A cabin door on a delivery robot is moved by a lever under a gear motor. The lever swings 85 degrees; when shut, a bolt drops beside it and locks the door.

Along the lever, from the motor's axis:
- 0 mm: a clutch stem of 10 mm. A 20 mm lining and a 20 mm washer grip the lever's faces and slip at 2 N m.
- 48 and 85 mm: magnets, 6 mm diameter and 6 mm long, read by sensors above.
- 122 mm: the door's 6 mm pin, in a flanged plain bush 8 mm outside, 6 mm long.
- Stops touch 9.5 mm from the centre line: on one side at 95 mm when shut, on the other at 40 mm when open.
- Bolt: 85 mm out, its face 10.1 mm from the centre line. It presses with up to 180 N.
- Used on left and right doors alike; 8,000 a year.

The stops set the outline: a straight bar 19 mm wide with round ends, 122 mm between its end holes. It is symmetrical, so one piece serves both sides.

I laser it from 6 mm 5052, ream the holes and tumble the edges. Aluminium leaves the magnets' field to the sensors, where steel would draw it away. At 6 mm the magnets sit flush with both faces.

The holes are 10.2 mm for the clutch stem, on which the lever must slip freely, 6.2 mm for the glued magnets and 8 H7 for the bush. Stock magnets vary by 0.1 mm either way: for a hole of 6.03 mm, one of 6.1 mm is 0.07 mm too big to go in. At 6.2 mm even that one has 0.05 mm of glue all round.

When the door is shut, the bolt bends the lever. 180 N at 85 mm is balanced by 125 N at the pin, 37 mm further out, so the lever bends with 4.6 N m. Through the magnet hole the section has 348 mm³, which gives 13 MPa.

The open stop loads it more. A hand that pushes the open door as hard puts the same 125 N on the pin, 82 mm beyond the stop at 40 mm, and bends the lever with 10.3 N m. The full section there has 361 mm³, which gives 28 MPa; 5052-H32 yields at about 160 MPa or more.

The part in CadQuery (millimetres):

```python
"""Door crank."""

import math
import cadquery as cq

MOTOR_AT = (153, -134)
CRANK_PIN_AT = (56, -208)
LINK_T = 6
LINK_W = 19
PIN_D = 6
MAGNET_BORE = 6.2  # magnets of 5.9 to 6.1, and glue
CRANK_BORE = 10.2
MAGNET_R = 48
LOCK_R = 85

CRANK_REACH = math.dist(MOTOR_AT, CRANK_PIN_AT)

result = (
    cq.Workplane("XY")
    .center(CRANK_REACH / 2, 0)
    .slot2D(CRANK_REACH + LINK_W, LINK_W)
    .extrude(LINK_T)
    .faces(">Z")
    .workplane(origin=(0, 0, LINK_T))
    .hole(CRANK_BORE)
    .faces(">Z")
    .workplane(origin=(0, 0, LINK_T))
    .pushPoints([(r, 0) for r in (MAGNET_R, LOCK_R)])
    .hole(MAGNET_BORE)
    .faces(">Z")
    .workplane(origin=(0, 0, LINK_T))
    .pushPoints([(CRANK_REACH, 0)])
    .hole(PIN_D + 2)  # 8 H7 for the bush
)
```
